- Protects the bottom corners of a 6.7 kg drone battery that is set down on concrete and truck beds many times a day.
- Datum: the axis of an M3 thread in the battery's underside, one at each corner.
- Battery case: its two side faces are 12 mm from that axis, with a vertical corner radius of 4.2 mm. The case is thin aluminium sheet.
- The battery drops through an opening that leaves 4 mm outside the case. Guides stand against the sides, so nothing outside the case may reach further than 14 mm along a side from the axis.
- One shape has to serve all four corners.
- Mud, water, fertiliser, sun.
- 32,000 a year.

Dropped batteries land on a corner, so the foot wraps the corner as well as the underside. It is moulded in EPDM, which cushions the thin case and stands sun and fertiliser.

The walls are 3 mm thick. With 4 mm outside the case, that leaves 1 mm to pass the opening. The walls end 12 mm from the screw axis, clear of the guides. They stand 39.5 mm high at the corner, where the blow comes, and slope down along both sides to save rubber.

The inside follows the case's 4.2 mm corner radius. One M3 button-head screw holds the foot, and the corner pocket stops it turning. The screw's head, 5.7 mm wide and 1.65 mm high, sits in a 7 mm recess, 2.2 mm deep, to keep it off what the battery stands on. A stainless washer 12 mm wide and 0.8 mm thick, with a 3.4 mm hole, is moulded in right above the recess. The head bears on the washer and lies 0.55 mm inside the underside, and the washer clamps the 1.5 mm of rubber above it to the case, over a ring 4.3 mm wide. That makes the floor 4.5 mm thick. In a plain 3 mm floor with a 1.8 mm recess, the head would bear on a ring of rubber only 1.15 mm wide and 1.2 mm thick, and could pull through when the foot snags; it would also lie only 0.15 mm inside, which a hard set-down takes up. The model below is the rubber alone, with the washer's room left open. The shape is symmetrical about the corner's diagonal, so one mould fits all four.

The part in FreeCAD (millimetres):

```python
"""Battery foot. A corner bumper, about its screw."""

import math

import FreeCAD as App
import Part
from FreeCAD import Vector

CLEAR = {2.9: 3.2, 3: 3.4, 4: 4.5, 4.2: 4.6, 5: 5.5, 6: 6.6, 8: 8.2}  # clearance holes by screw
CASE_T = 1.21
CASE_BEND = 3
CASE_FLOOR = 3
FOOT_IN = 12
FOOT_LOW = -1.5  # the underside; the case stands at CASE_FLOOR
HEAD_SEAT = FOOT_LOW + 2.2  # the screw's head bears here, on the washer
WASHER_D, WASHER_T = 12, 0.8  # stainless, moulded in


def outline(points, r=0):
    """A polygon whose corners are rounded by r, or by a point's third number."""
    corners = []
    for i, p in enumerate(points):
        radius = p[2] if len(p) > 2 else r
        before, after = points[i - 1], points[(i + 1) % len(points)]
        corner = Vector(p[0], p[1], 0)
        u = (Vector(before[0], before[1], 0) - corner).normalize()
        v = (Vector(after[0], after[1], 0) - corner).normalize()
        half = u.getAngle(v) / 2
        reach = radius / math.tan(half)
        middle = corner + (u + v).normalize() * (radius / math.sin(half) - radius)
        corners.append((corner + u * reach, middle, corner + v * reach))
    edges = []
    for i, (start, middle, end) in enumerate(corners):
        edges.append(Part.Arc(start, middle, end).toShape())
        edges.append(Part.LineSegment(end, corners[(i + 1) % len(corners)][0]).toShape())
    return Part.Face(Part.Wire(edges))


def prism(face, z0, z1):
    """The face at z0 drawn to z1."""
    return face.translated(Vector(0, 0, z0)).extrude(Vector(0, 0, z1 - z0))


def cylinder(d, z0, z1):
    return Part.makeCylinder(d / 2, z1 - z0, Vector(0, 0, z0))


out = FOOT_IN + 3
foot = prism(outline([(out, out, 7), (-12, out, 1), (-12, 2), (2, -12), (out, -12, 1)], 6), FOOT_LOW, 40)

case = outline([(-40, -40), (FOOT_IN, -40), (FOOT_IN, FOOT_IN), (-40, FOOT_IN)], CASE_BEND + CASE_T)
foot = foot.cut(prism(case, CASE_FLOOR, 41))

# the walls slope down from the corner, seen across its diagonal
along = Vector(1, 1, 0).normalize()
across = Vector(1, -1, 0).normalize()
slope = [(-30, 12), (-2, 12), (17, 38), (30, 38), (30, 50), (-30, 50)]
points = [along * u + Vector(0, 0, z) - across * 40 for u, z in slope]
foot = foot.cut(Part.Face(Part.makePolygon(points + points[:1])).extrude(across * 80))

foot = foot.cut(cylinder(CLEAR[3], FOOT_LOW, CASE_FLOOR))
foot = foot.cut(cylinder(7, FOOT_LOW, HEAD_SEAT))
foot = foot.cut(cylinder(WASHER_D, HEAD_SEAT, HEAD_SEAT + WASHER_T))  # the washer's room

result = foot.removeSplitter()
Part.show(result)
```
